This is the fixed core of a small outrunner motor, which joins stator, bearings and arm.
- Datum: motor axis and the arm's upper face, z up, in mm.
- Four M3 screws come up through the arm on a 19 square and reach z 4.
- The stator core has a 13.04 bore and is glued on, from z 10 to 17. Its windings hang down to z 7, outside radius 9.
- Two ball bearings, 5 × 11 × 5, sit at z 1 to 6 and z 17 to 22. They must be replaceable.
- Three leads come down at radius 14, side by side, and leave along the arm.
- The rotor's ring, 41 inside, ends at z 6.5.
- Loads: 27 N of lift through the lower bearing, and 0.43 N m of torque.
- Air must pass to the windings. 1,600 a year.

The bearings and stator have to share one axis, so the tube is turned. It is 13 mm outside, with a 14.2 mm foot whose shoulder sets the stator at z 10. Each bearing presses into a 10.99 mm seat from its own end. The 9.7 mm bore between them leaves a shoulder for both: the lower one takes the lift, and there is room behind each bearing for a puller.

Below, a full disc would shut off the air and the leads. Milling leaves a cross of four legs instead, 6 mm wide and 4 mm thick, each ending round an M3 thread. The whole foot fits in 33 mm, well inside the ring. At 13.4 mm from the axis, the full torque is only 8 N a screw.

Loads this small do not need a stronger alloy, so 6061-T6 will do.

CAD program (build123d, mm):

```python
"""Motor base."""

import math
from build123d import *

MOTOR_SQUARE = 19
BASE_D, BASE_T, LEG_W, LEG_ROOT_R = 33, 4, 6, 3.5
TUBE_D, TUBE_FOOT_D, TUBE_H, TUBE_BORE = 13, 14.2, 22, 9.7
BEARING_D, BEARING_W, BEARING_Z = 11, 5, (1, 17)  # 685ZZ
SEAT_R = (BEARING_D - 0.01) / 2  # the seats are M7
STATOR_Z = 10


def paired(places):
    return [(side * x, y) for x, y in places for side in (1, -1)]


def square(side, y=0):
    return paired([(side / 2, y - side / 2), (side / 2, y + side / 2)])


def section(points):
    """A half section (radius, z) to be revolved about z."""
    return Plane.XZ * Face(Wire.make_polygon(points))


BASE_OUTSIDE = [(BASE_D / 2, 0), (BASE_D / 2, BASE_T), (TUBE_FOOT_D / 2, BASE_T), (TUBE_FOOT_D / 2, STATOR_Z), (TUBE_D / 2, STATOR_Z), (TUBE_D / 2, TUBE_H - 0.2), (TUBE_D / 2 - 0.2, TUBE_H)]
BASE_HIGH_SEAT = [(SEAT_R + 0.3, TUBE_H), (SEAT_R, TUBE_H - 0.3), (SEAT_R, BEARING_Z[1]), (TUBE_BORE / 2, BEARING_Z[1])]
BASE_LOW_SEAT = [(SEAT_R + 0.3, 0), (SEAT_R, 0.3), (SEAT_R, BEARING_Z[0] + BEARING_W), (TUBE_BORE / 2, BEARING_Z[0] + BEARING_W)]


def base_cross():
    """Four legs, between which air and the leads pass."""
    with BuildSketch(mode=Mode.PRIVATE) as sketch:
        with PolarLocations(0, 2, 45, 180):
            SlotCenterToCenter(MOTOR_SQUARE * math.sqrt(2), LEG_W)
        Circle(TUBE_FOOT_D / 2 + 0.2)
        fillet(sketch.vertices().filter_by(lambda v: Vector(v).length < TUBE_FOOT_D / 2 + 1), LEG_ROOT_R)
    return sketch.sketch


with BuildPart() as part:
    revolve(section(BASE_OUTSIDE + BASE_HIGH_SEAT + BASE_LOW_SEAT[::-1]), Axis.Z)
    extrude(base_cross(), TUBE_H, mode=Mode.INTERSECT)
    with Locations(*square(MOTOR_SQUARE)):
        Hole(1.5)

result = part.part
```
